Each folding arm of a quadcopter turns on this pin and is removed from it for repair. Four per aircraft makes 2,000 a year.

Datum is the hinge axis at the arm's underside, z up, y across the arm. The pin turns in two flanged 12 mm bushes that lie between z = −1.7 and −15.3; a 0.5 mm shim lies below them. End above z = −20, since leads bend round underneath. A 1.5 mm detent plate sits directly under the arm and must turn with the pin; it has 2 mm holes at y = ±13.

The arm's root is a socket of 37.7 mm diameter at z = 0, narrowing by 1° a side. It has holes for M2.5 screws at z = 6.2 from both sides along y. Three ribs inside it rest on the pin at z = 15, 17 mm and more from the axis. Two 2.6 mm wires and one 1.5 mm lead pass up the middle and need a loop of slack inside the root. A nylon snap bushing for an 8 mm hole, with a flange 0.6 mm thick, guards them at the pin's lower end.

The rotor lifts with 13 N at 134 mm. Detent springs push the pin up with 100 N. Outdoors, −10 to 45 °C.

Leads through the middle mean a hollow shank: 8 mm bore in 11.85 mm. The arm's moment of 13 × 134 = 1,742 N·mm on 129 mm³ gives 13 MPa, so aluminium is enough. It is turned from bar in two chuckings. A groove of 10 mm diameter below the shim takes a clip against the springs' lift; with the rotor's lift added, 113 N press on its shoulder. The clip is open on one side and covers some 23 of the shoulder's 32 mm², so that is about 5 MPa, which aluminium bears easily.

On top is a cup 15 mm high, tapered like the socket and 0.08 mm smaller all round, so the arm drops on easily and sits without much play. The wire loop lies in the cup, whose mouth opens to 34.4 mm for it.

Thick metal is only needed round the bore and along y. There the floor is 3.5 mm thick for the plate's pins, and the rim gives the M2.5 threads 3.6 mm. Elsewhere two milled pockets take the floor down to 1.8 mm and the rim to about 1.5 mm.

The part in build123d (millimetres):

```python
"""Hinge pivot. z = 0 is the arm's underside, but PLATE_Z, SHIM_Z and CLIP_Z count from the top of the deck that carries the hinge, ARM_RISE (6.4) lower."""

import math
from build123d import *

DRAFT = 1.0
COLLAR_H = 4
BARREL_L = 8.2
BUSH_FLANGE_T = 0.7
PIVOT_D, PIVOT_PLAY, PIVOT_BORE = 12, 0.15, 8  # the play before the bushes are pressed in and close
DETENT_T = 1.5
DOWEL_D = 2
DOWEL_R = 13
SHIM_T = 0.5
END_PLAY = 0.2
CLIP_GROOVE_D = 10
CLIP_T = 1.2
PIVOT_TAIL = 2
CUP_H, CUP_FLOOR, CUP_RIM_H, CUP_RIM_D, CUP_MOUTH_D, CUP_PLAY = 15, 3.5, 9.5, 30, 34.4, 0.08
CUP_POCKET_R, CUP_HUB_R, CUP_LUG_W, CUP_WEB, CUP_POCKET_CORNER = 17.1, 8, 6, 1.8, 3.5  # two pockets leave rim and floor thick only at the screws, pins and shank
MOUTH_CHAMFER = 0.3
PLATE_Z = COLLAR_H + BUSH_FLANGE_T + END_PLAY
ARM_RISE = PLATE_Z + DETENT_T
SHIM_Z = -BARREL_L - BUSH_FLANGE_T - SHIM_T
CLIP_Z = SHIM_Z - CLIP_T
SHANK_L = ARM_RISE - CLIP_Z + PIVOT_TAIL
ROOT_R = 21
ROOT_WALL = 2.2
COVER_T = 2
ROOT_SCREW_Z = 6.2
BASE = (Align.CENTER, Align.CENTER, Align.MIN)
CUT = Mode.SUBTRACT


def tan(degrees):
    return math.tan(math.radians(degrees))


def turned(profile):
    """A solid of revolution about z from its half section (radius, z)."""
    return Solid.revolve(Face(Wire.make_polygon([(r, 0, z) for r, z in profile])), 360, Axis.Z)


DOWEL_PLACES = [(0, DOWEL_R), (0, -DOWEL_R)]


def socket_radius(z):
    """Of the cone in the arm's root that sits on the pivot's cup."""
    return ROOT_R - ROOT_WALL - (z - COVER_T) * tan(DRAFT)


def cup_pockets():
    with BuildSketch() as pockets:
        Circle(CUP_POCKET_R)
        Circle(CUP_HUB_R, mode=CUT)
        Rectangle(CUP_LUG_W, CUP_MOUTH_D + 1, mode=CUT)
        fillet([v for v in pockets.vertices() if abs(v.X) < CUP_LUG_W], CUP_POCKET_CORNER)
    return pockets.sketch


shank, groove_z, edge = (PIVOT_D - PIVOT_PLAY) / 2, CLIP_Z - ARM_RISE, 0.4
cup = lambda z: socket_radius(z) - CUP_PLAY
with BuildPart() as part:
    add(turned([(PIVOT_BORE / 2, MOUTH_CHAMFER - SHANK_L), (PIVOT_BORE / 2 + MOUTH_CHAMFER, -SHANK_L), (shank - edge, -SHANK_L), (shank, edge - SHANK_L),
                (shank, groove_z), (CLIP_GROOVE_D / 2, groove_z),
                (CLIP_GROOVE_D / 2, groove_z + CLIP_T + 0.1), (shank, groove_z + CLIP_T + 0.1), (shank, 0), (cup(0), 0), (cup(CUP_H - edge), CUP_H - edge),
                (cup(CUP_H) - edge, CUP_H), (CUP_MOUTH_D / 2, CUP_H), (CUP_MOUTH_D / 2, CUP_RIM_H + 1), (CUP_RIM_D / 2, CUP_RIM_H), (CUP_RIM_D / 2, CUP_FLOOR),
                (PIVOT_BORE / 2 + 0.8, CUP_FLOOR), (PIVOT_BORE / 2, CUP_FLOOR - 0.8)]))
    extrude(Pos(0, 0, CUP_WEB) * cup_pockets(), CUP_H, dir=(0, 0, 1), mode=CUT)
    with Locations(*DOWEL_PLACES):
        Cylinder(DOWEL_D / 2, CUP_FLOOR, align=BASE, mode=CUT)
    with Locations((0, 0, ROOT_SCREW_Z)):
        Cylinder(1.25, 2 * ROOT_R, rotation=(90, 0, 0), mode=CUT)  # M2.5

result = part.part
```
